The jaws of a bolt cutter are pinned into forks on the handles. This pin must also let the owner reset the cutting edges after regrinding, using spanners only.

From the outer face of the fork:

- front cheek, 0 to 4.8 mm, with an 11.5 mm hole
- slot, 4.8 to 17.2 mm, holding a jaw eye 12 mm thick with a 10 mm hole
- back cheek, 17.2 to 22 mm, with an 8 mm hole on the same axis
- washer, 8.4 x 16 x 1.6 mm, and an M8 locknut, 9.2 mm high

The eye's centre normally lies 0.25 mm inward of the cheek holes. It must be possible to move it at least 0.65 mm outward from there and hold it. The jaw must still turn freely, whatever the nut's torque. The load is 11 kN across the pin. Forgings and paint may add 0.4 mm at the front face. There are two in each tool, so 100,000 a year, used in the wet.

Turning the bolt has to shift the jaw, so the part inside the eye is an eccentric: 9.85 mm in diameter and 0.5 mm off the axis. From the normal position it moves the eye up to 0.75 mm outward.

It reaches 5.4 mm from the axis, inside the 5.7 mm radius of the front land, so the bolt still slides in from the front. The lands are 11.4 and 7.9 mm, 0.1 mm under their holes.

The eccentric ends against the inner face of the back cheek. The nut clamps that cheek alone, which holds the setting and cannot pinch the fork. A gap of 0.5 mm under the head allows for a thick cheek and paint.

The back land carries half the load: 5,500/49 = 112 MPa. I cold head 23MnB4, roll the M8 thread, turn the eccentric, then harden and blacken. The head is a 13 mm hexagon.

CAD program (CadQuery, mm):

```python
"""Tail bolt. The jaw's eye turns on an eccentric between the two lands. Its nut, at 15 Nm, clamps the back cheek against the eccentric's end."""

from math import cos, radians, tan
import cadquery as cq

PIN_D = 10
FRONT_D, BACK_D = 11.5, 8  # reamed holes in the front and back cheeks
THROW = 0.5
PLAY = 0.15
HEAD_PLAY = 0.1
FORK_T = 22
SLOT_W = 12.4
HEAD_GAP = 0.5  # under the head: room for a thick forging and its coat
FORK_GRIP = HEAD_GAP + (FORK_T + SLOT_W) / 2  # the eccentric's end sits on the inner face of the back cheek, and cannot pinch the fork
ECCENTRIC_L = SLOT_W + 0.4
BACK_LAND_L = 3.5
TAIL_BOLT = (13, 5.3, [(FRONT_D - HEAD_PLAY, FORK_GRIP), (BACK_D - HEAD_PLAY, FORK_GRIP + BACK_LAND_L)], 8, 36)
NECK_R, TIP_CHAMFER, PITCH, THREAD_RUNOUT = 0.2, 0.8, {10: 1.5, 8: 1.25}, 2  # the run-out is in pitches


def hexagon(flats, height):
    """Stands on z = 0, its top corners turned off at 30 degrees."""
    corner = flats / 2 / cos(radians(30))
    block = (
        cq.Workplane("XZ")
        .polyline([(0, 0), (flats, 0), (flats, height - flats / 2 * tan(radians(30))), (flats / 2, height), (0, height)])
        .close()
        .revolve(360, (0, 0, 0), (0, 1, 0))
    )
    return block.intersect(cq.Workplane("XY").polygon(6, 2 * corner).extrude(height))


def roll_blank(thread):
    """The diameter on which a thread is rolled."""
    return thread - 0.65 * PITCH[thread]


def thread_start(lands, thread):
    return lands[-1][1] + THREAD_RUNOUT * PITCH[thread]


def make_bolt(flats, head, lands, thread, length):
    """A pivot bolt with plain lands; the origin is under the head."""
    start = thread_start(lands, thread)
    bolt = hexagon(flats, head)
    for d, end in (*lands, (roll_blank(thread), start)):
        bolt = bolt.union(cq.Workplane("XY").circle(d / 2).extrude(-end))
    bolt = bolt.union(cq.Workplane("XY", origin=(0, 0, -start)).circle(thread / 2).extrude(start - length))
    bolt = bolt.edges("%CIRCLE").filter(lambda e: abs(e.Center().z) < 1e-4).fillet(NECK_R)
    return bolt.faces("<Z").edges().chamfer(TIP_CHAMFER)


around_eccentric = (
    cq.Workplane("XY", origin=(THROW, 0, -FORK_GRIP))
    .circle(FRONT_D)
    .circle((PIN_D - PLAY) / 2)
    .extrude(ECCENTRIC_L)
)

result = make_bolt(*TAIL_BOLT).cut(around_eccentric)
```
